- Makes the end of a tank's vertical corner seam oil-tight.
- At each corner, a 2 mm end wall turns outward as a lip and lies against a finned side wall. The lip ends 11.5 mm out from the tank's end plate.
- The lip's bend has an outside radius of 4 mm. Between bend, side wall and end plate a three-cornered channel, 4 mm along each flat side, runs down the corner. Oil fills it, and it is open where the lip stops.
- Past the lip's end the end plate carries on flat, square to it, with at least 33 mm free along it.
- At the rear the side wall also carries on past the lip; at the front it stops level with it.
- Seams end at top and bottom, on left- and right-hand corners.
- Oil pressure: 0.56 bar at most, at the foot of a seam. Outdoor use.
- 4,000 a year.

The leak path is a three-cornered opening, 4 mm along each flat side, at the foot or head of a seam. Pressure on it is only 3.4 mm² × 0.056 N/mm² = 0.2 N, so the part is shaped by what it must cover and by where weld can be laid.

It is a flat triangle of S235, 4 mm thick. That thickness equals the bend's outside radius, so the plate covers the channel from the side wall to where the bend runs out. A 2 mm piece, matching only the lip, would leave the opening's narrow end uncovered.

One edge is 11.5 mm long and lies across the lip's end, out to its tip, where the seam's own edge weld can run on into it. The other is 12 mm long and lies along the end plate. The third side slopes between them.

A flat piece can be turned over, so one shape fits left and right, top and bottom. It is laser-cut, tumbled to take off the burr, welded in and painted with the tank.

The part in build123d (millimetres):

```python
"""Seam gusset. Closes the end of a corner seam."""

from build123d import *

SEAM_LIP = 11.5
GUSSET_H, GUSSET_T = 12, 4


def outline(corners, plane=Plane.XY):
    """A closed outline through corners (u, v), or (u, v, radius) where a corner is rounded."""
    with BuildSketch(plane) as sketch:
        with BuildLine():
            Polyline(*[c[:2] for c in corners], close=True)
        make_face()
        for corner in corners:
            if len(corner) == 3:
                fillet(sketch.vertices().sort_by_distance((*corner[:2], 0))[0], corner[2])
    return sketch.sketch


with BuildPart() as gusset:
    extrude(outline([(0, 0), (SEAM_LIP, 0), (0, GUSSET_H)]), GUSSET_T / 2, both=True)

result = gusset.part
```
